- Carries an agarose gel, 250 mm long, 245 mm wide and 5 mm thick, from casting to the tank and onto a 302 nm UV table, where the gel is lit from below through this part and viewed from above.
- Datum: the tray's centre; x along the gel, y across it.
- Two acrylic side strips, 6 mm thick and 250 mm long, stand on it with inner faces at y = ±122.5. The tray is lifted by them.
- The gel runs to the tray's open ends at x = ±125.
- Casting box: 250.6 mm inside along x, 258.6 mm along y. Its end walls close the open ends.
- Tank: side walls 258 mm apart, with a flat platform between them. The tray is lowered in by hand.
- Agarose is poured at 55 °C in a room at 20 °C. Then buffer at 0 to 40 °C, detergent and dilute bleach.
- Load: 3 N of gel, spread evenly.
- One per tank, 300 a year.

The UV table decides the material: ordinary clear acrylic absorbs much of the light at 302 nm. The floor is therefore routed from a UV-transmitting cast grade, which still cements to the acrylic sides. Its transmission is to be tested.

It measures 250 x 257 mm. The width brings its edges flush with the sides' outer faces and leaves 0.5 mm each side in the tank. The length leaves 0.3 mm at each end of the box, where agarose chills and seals. Warming by 35 K lengthens the floor by 250 × 0.00007 × 35 = 0.6 mm, which is all of that gap if the box stays cool, so the fit of a warm tray is to be tested.

At 4 mm thick the floor weighs 25 × 25.7 × 0.4 × 1.19 = 306 g, about as much as the gel.

The two lower edges along the sides have 1 mm chamfers that lead the tray into box and tank. The end edges stay square, so the sealing gap is no wider at the bottom.

The model, in FreeCAD:

```python
"""Tray floor, underside at z = 0. One 250 mm edge lies on y = 0, so the tray's centre is at y = 128.5."""

import FreeCAD as App
import Part
from FreeCAD import Vector

SHEET = 6
THIN = 4
GEL_W, GEL_L = 245, 250
TRAY_W = GEL_W + 2 * SHEET
ENTRY = 1


def strip(length, height, thickness):
    """A plain panel that stands on y = 0."""
    return Part.makeBox(length, height, thickness, Vector(-length / 2, 0, 0))


floor = strip(GEL_L, TRAY_W, THIN)
entry_edges = [
    e for e in floor.Edges
    if e.BoundBox.ZMax < 0.01 and e.BoundBox.YLength < 0.01
]
floor = floor.makeChamfer(ENTRY, entry_edges)

result = floor
Part.show(result)
```
